At the front of a rotary module, this ring completes the split outer ring of the crossed-roller bearing and closes it against the outside. The datum is the rollers' centre plane, where the rear half ends: its lip, 47.2 mm in bore, reaches 1 mm ahead, and 3 mm rollers run there on a 35 mm circle. Twelve M2 screws on a 44 mm circle, one at each quarter and one 15° to either side of it, come from behind and reach 4.2 past the datum, a 33.5 x 40 x 2.5 lip seal must fit between ring and turning hub, whose land beside the rollers is 34.6 across up to 2.8 past the datum, and everything must stay at least 2.5 behind the gripper's face at 9.2; tilt at rest is 93 N·m, with 2.7 kN of side load on the lip, and 800 rings a year are wanted.

The rollers run directly on this ring, so it is 16MnCr5, turned from tube, with the race hardened and then ground in one holding with the seam and the step.

It is 6.2 mm long, which leaves 3 mm to the gripper's face. The screw threads are blind so that grease cannot creep out along them. Flat-ended drills go 5.4 deep and leave a closed floor of 0.8; a 140° point would take another 0.3 of that.

The outside is 48 mm, which leaves 1 mm of wall outside each M2 thread, or 0.6 at the rear step, and the 40 mm seal seat leaves 1 mm inside it. The rear step is 47.19 mm across, 0.01 under the lip's bore, and 1.1 long. It is 0.1 longer than the lip, so the faces beside the race close first and set the rollers' preload.

The part in OpenSCAD (millimetres):

```openscad
// Nose ring.

$fn = 96;

NOSE_L = 13;
HUB_PROUD = 3;
BREAK = 0.3;
FINE_BREAK = 0.2;
CLOSE = 0.01;
SCREW_D = 2;
PITCH = 0.4;
PILOT_L = 4.8;
NOSE_D = 48;
NOSE_CHAMFER = 0.6;
LIP_BORE = 47.2;
LIP_L = 1;
RACE_Z = PILOT_L - LIP_L;
NOSE_RING_L = NOSE_L - HUB_PROUD - RACE_Z;
RACE_PCD = 35;
ROLLER_D = 3;
VEE = ROLLER_D / sqrt(2);  // from a roller's centre to the tip of a race
VEE_RELIEF = 0.25;  // half the width of the grease groove at each tip
RING_BORE = 35.4;
RING_PCD = 44;
RING_THREAD = 4.8;
RING_ANGLES = [for (quarter = [0:90:270], side = [-15, 15]) quarter + side];  // screws from the housing
TIE_ANGLES = [0, 90, 180, 270];  // screws that keep the bearing whole off the housing
OUTPUT_SEAL_D = 40;
OUTPUT_SEAL_W = 2.5;
QUENCH_R = 0.5;  // inside corners of the hardened rings
EPS = 0.01;

// Full-diameter depth of the core hole under a blind thread, for a flat drill.
function drill_depth(pitch, thread) = thread + 1.5 * pitch;

// A blind tapped hole, from z = 0 up.
module tapping(size, pitch, thread) {
    translate([0, 0, -EPS]) {
        cylinder(d = size - pitch, h = drill_depth(pitch, thread) + EPS);
        cylinder(d = size, h = thread + EPS);
    }
}

RACE_R = RACE_PCD / 2;
RACE_TIP_R = RACE_R + VEE - VEE_RELIEF;  // where an outer race ends at the grease groove
RACE_DEPTH = RACE_R + VEE - RING_BORE / 2;
SEAL_SEAT_Z = NOSE_RING_L - OUTPUT_SEAL_W;
STEP_R = (LIP_BORE - CLOSE) / 2;
STEP_L = LIP_L + 0.1;  // the seam closes before the lip's end does

NOSE_RING_OUTSIDE = [
    [STEP_R - FINE_BREAK, 0],
    [STEP_R, FINE_BREAK],
    [STEP_R, STEP_L],
    [NOSE_D / 2, STEP_L],
    [NOSE_D / 2, NOSE_RING_L - NOSE_CHAMFER],
    [NOSE_D / 2 - NOSE_CHAMFER, NOSE_RING_L]
];
// the seat's inside corner is rounded for the quench
NOSE_RING_SEAT = [
    [OUTPUT_SEAL_D / 2 + BREAK, NOSE_RING_L],
    [OUTPUT_SEAL_D / 2, NOSE_RING_L - BREAK],
    for (i = [0:16]) let (a = -90 * i / 16)
        [OUTPUT_SEAL_D / 2 - QUENCH_R + QUENCH_R * cos(a),
         SEAL_SEAT_Z + QUENCH_R + QUENCH_R * sin(a)],
    [RING_BORE / 2, SEAL_SEAT_Z]
];
// towards the seam
OUTER_RACE = [
    [RING_BORE / 2, RACE_DEPTH],
    [RACE_TIP_R, VEE_RELIEF],
    [RACE_R + VEE, VEE_RELIEF],
    [RACE_R + VEE, 0]
];

difference() {
    rotate_extrude($fn = 192)
        polygon(concat(NOSE_RING_OUTSIDE, NOSE_RING_SEAT, OUTER_RACE));

    for (a = concat(RING_ANGLES, TIE_ANGLES))
        rotate([0, 0, a])
            translate([RING_PCD / 2, 0, 0])
                tapping(SCREW_D, PITCH, RING_THREAD);
}
```
